One screw from the front holds the right edge of a switch's moulded drive cover. The frame there is only the edge of a steel plate, so this part has to offer the screw a thread.

- Plate: 3 mm thick, standing square to the cover. It has a 5.5 mm hole for an M5 screw, centred 6 mm behind its front edge.
- Cover screw: M5 x 10, level with that hole, its axis 1 mm to the right of the plate's right face.
- Cover seat: a steel sleeve 2.5 mm long under the screw's head. Its rear end must rest on this part, 14 mm in front of the plate's edge.
- Room: 7.4 mm to the right of the plate's right face.
- The part must not turn when the cover screw is tightened, and the cover comes off for changing fuses.
- Indoor cabinet air, -25 to 70 °C.
- 3,000 a year.

A 12 mm square bar, sawn 26 mm long, needs only one milled step to fit the plate. Over the rear 12 mm the step takes the block down to 7 mm, which lies flat on the plate's right face. The front 14 mm keeps the full width and sits on the plate's edge.

That shoulder matters because a single cross screw holds the block. Without it the block could swing round the screw. The flat face against the plate takes the twist of the cover screw.

An M5 x 10 screw through the 3 mm plate uses the whole 7 mm of thread. In front, the cover screw passes its 2.5 mm sleeve and grips 7.5 mm of a thread 9 mm deep. The drilling behind it ends about 4 mm before the cross hole.

Mild steel holds threads that are used repeatedly, which a moulded boss would not do as well. Zinc plating protects it in cabinet air.

The part in build123d (millimetres):

```python
"""Cover block.

The cover screw's axis is at x = z = 0. x runs to the right, z up and y to the rear; D is -y.
The plate's right face is at x = -1 and its front edge at y = -147.
"""

from build123d import *

PLATE_T = 3
TAP_DRILL = {3: 2.5, 5: 4.2, 8: 6.8, 10: 8.5}
FACE_SCREW = (176.5, 203.5)
LEFT_PLATE_X = 172.5
PLATE_D = (10, 147)
BLOCK_W, BLOCK_D, BLOCK_SCREW_D, BLOCK_THREAD = 12, (135, 161), 141, 9
FRONT, SIDE = Plane.XZ, Plane((0, 0, 0), x_dir=(0, -1, 0), z_dir=(-1, 0, 0))
RIGHT = (1, 0, 0)
FORE = (0, -1, 0)
BACK = (0, 1, 0)
ADD, CUT = Mode.ADD, Mode.SUBTRACT


def span(middle, width):
    return middle - width / 2, middle + width / 2


def rect(u, v, r=0):
    """A rectangle between the ends u and v, with corners of radius r."""
    with BuildSketch() as sketch:
        with Locations((sum(u) / 2, sum(v) / 2)):
            Rectangle(abs(u[1] - u[0]), abs(v[1] - v[0]))
        if r:
            fillet(sketch.vertices(), r)
    return sketch.sketch


def discs(dia, *centres):
    with BuildSketch() as sketch:
        with Locations(*(centres or [(0, 0)])):
            Circle(dia / 2)
    return sketch.sketch


def outline(*corners):
    """A polygon; a third number rounds its corner."""
    area = sum(a[0] * b[1] - a[1] * b[0] for a, b in zip(corners, corners[1:] + corners[:1]))
    with BuildSketch() as sketch:
        Polygon(*[c[:2] for c in (corners if area > 0 else corners[::-1])], align=None)
        for u, v, r in (c for c in corners if len(c) == 3):
            fillet(sketch.vertices().sort_by_distance((u, v, 0))[0], r)
    return sketch.sketch


def prism(plane, sketch, start, end, mode, draft):
    """Extrudes a sketch, or a list of them, between two offsets of the plane. With draft it narrows toward the end."""
    first, way, solids = plane.offset(start), plane.z_dir * (end - start), []
    for face in (f for one in (sketch if isinstance(sketch, list) else [sketch]) for f in one.faces()):
        solid = Solid.extrude(first * face, way)
        sides = [f for f in solid.faces() if abs(f.normal_at().dot(plane.z_dir)) < 0.5]
        solids.append(solid.draft(sides, Plane(first.origin, z_dir=way), draft) if draft else solid)
    add(solids, mode=mode)


def along_d(sketch, start, end, mode=ADD, draft=0):
    prism(FRONT, sketch, start, end, mode, draft)


def along_x(sketch, start, end, mode=ADD, draft=0):
    prism(SIDE, sketch, -start, -end, mode, draft)


def turned(*corners, mode=ADD):
    """Revolves the corners (r, z) about z."""
    revolve((Plane.XZ * outline(*corners)).faces(), Axis.Z, mode=mode)


def drilling(dia, deep):
    """What a drill takes away, from z = 0 down to its point."""
    with BuildPart() as room:
        turned((0, 0), (dia / 2, 0), (dia / 2, -deep), (0, -deep - 0.3 * dia))
    return room.part


def tapped_holes(thread, deep, *places):
    """Blind holes, drilled three millimetres past their thread."""
    with Locations(*places):
        Cylinder(thread / 2, deep, align=(Align.CENTER, Align.CENTER, Align.MAX), mode=CUT)
        add(drilling(TAP_DRILL[thread], deep + 3), mode=CUT)


def point(x, d, z):
    return x, -d, z


def aim(at, way):
    """The place at a point whose z points that way."""
    return Plane(at, x_dir=BACK if way[0] else RIGHT, z_dir=way).location


def on_front(spot, d, way=FORE):
    return aim(point(spot[0], d, spot[1]), way)


with BuildPart() as block:
    along_d(rect(span(0, BLOCK_W), span(0, BLOCK_W)), *BLOCK_D)
    along_d(rect((-BLOCK_W, LEFT_PLATE_X + PLATE_T - FACE_SCREW[0]), span(0, BLOCK_W)), BLOCK_D[0], PLATE_D[1], CUT)
    tapped_holes(5, BLOCK_THREAD, on_front((0, 0), BLOCK_D[1]))
    along_x(discs(5, (BLOCK_SCREW_D, 0)), *span(0, BLOCK_W), CUT)

result = block.part
```
